This part holds one of the servos that tilt a small helicopter's swashplate, standing it upright on a flat deck with its output axis 64 mm above the deck. The servo's case is 65 × 30 mm and reaches from 15 mm above that axis to 50 mm below it; its lugs have 4.5 mm holes 20 mm above and 55 mm below the axis, 8.5 mm to each side. The deck is 5 mm thick and offers two 4.5 mm holes, open from below, 17 mm to each side and 4 mm behind the plane on which the lugs sit. At stall the servo pushes up or down with 273 N, 25 mm in front of that plane and 22 mm to one side. Oil mist and vibration are normal. We need 900 a year.

The push acts well in front of the deck screws, so the mount is mainly bent forward and back. I make it a flat frame, 90 × 44 × 8 mm, milled from 6061 plate, with a window of 65.6 × 30.6 mm that the servo case drops through. With 8 mm of thickness the deck holes fall in the middle of the foot.

Beside the window two rails remain, each 6.7 mm wide. The 273 N acts 29 mm from their middle, so they see 7,900 / (2 × 6.7 × 8² / 6) = 55 MPa, and the offset to the side adds about 6 MPa: far below yield.

The four lug holes are M4 threads right through, so the servo comes off from the front without nuts. Under the window the foot is 13.7 mm high, enough for two blind M4 threads, 9 mm deep, from the deck's side. The top corners are rounded to 6 mm.

The model, in CadQuery:

```python
"""Servo mount, lying on its back: the servo's output axis is at x = y = 0, x points down to the deck, and the lugs sit on the face at z = 8."""

import cadquery as cq

PITCH = {3: 0.5, 4: 0.7, 5: 0.8, 6: 1.0, 8: 1.25, 10: 1.5}
TAP_DRILL = {3: 2.5, 4: 3.3, 5: 4.2, 6: 5.0, 8: 6.8, 10: 8.5}
SERVO_Z = 490
SERVO_HOLES = [(x, y) for x in (-20, 55) for y in (-8.5, 8.5)]
MOUNT_FEET = (-17, 17)
DECK_Z = (410, 426)


def tapped(body, workplane, points, d, depth):
    """Blind threads, with the tap drill three pitches deeper."""
    return (
        body.copyWorkplane(workplane)
        .pushPoints(points)
        .hole(d, depth)
        .pushPoints(points)
        .hole(TAP_DRILL[d], depth + 3 * PITCH[d])
    )


foot = SERVO_Z - DECK_Z[1]
window = (
    cq.Workplane("XY", origin=(17.5, 0, 0))
    .rect(65.6, 30.6)
    .extrude(8)
    .edges("|Z")
    .fillet(3.2)
)
mount = (
    cq.Workplane("XY")
    .moveTo((foot - 26) / 2, 0)
    .rect(foot + 26, 44)
    .extrude(8)
    .edges("|Z and <X")
    .fillet(6)
    .cut(window)
    .copyWorkplane(cq.Workplane("XY"))
    .pushPoints(SERVO_HOLES)
    .circle(4 / 2)
    .cutBlind(8)
)
mount = tapped(
    mount,
    cq.Workplane("YZ", origin=(foot, 0, 4)),
    [(y, 0) for y in MOUNT_FEET],
    4,
    9,
)

result = mount
```
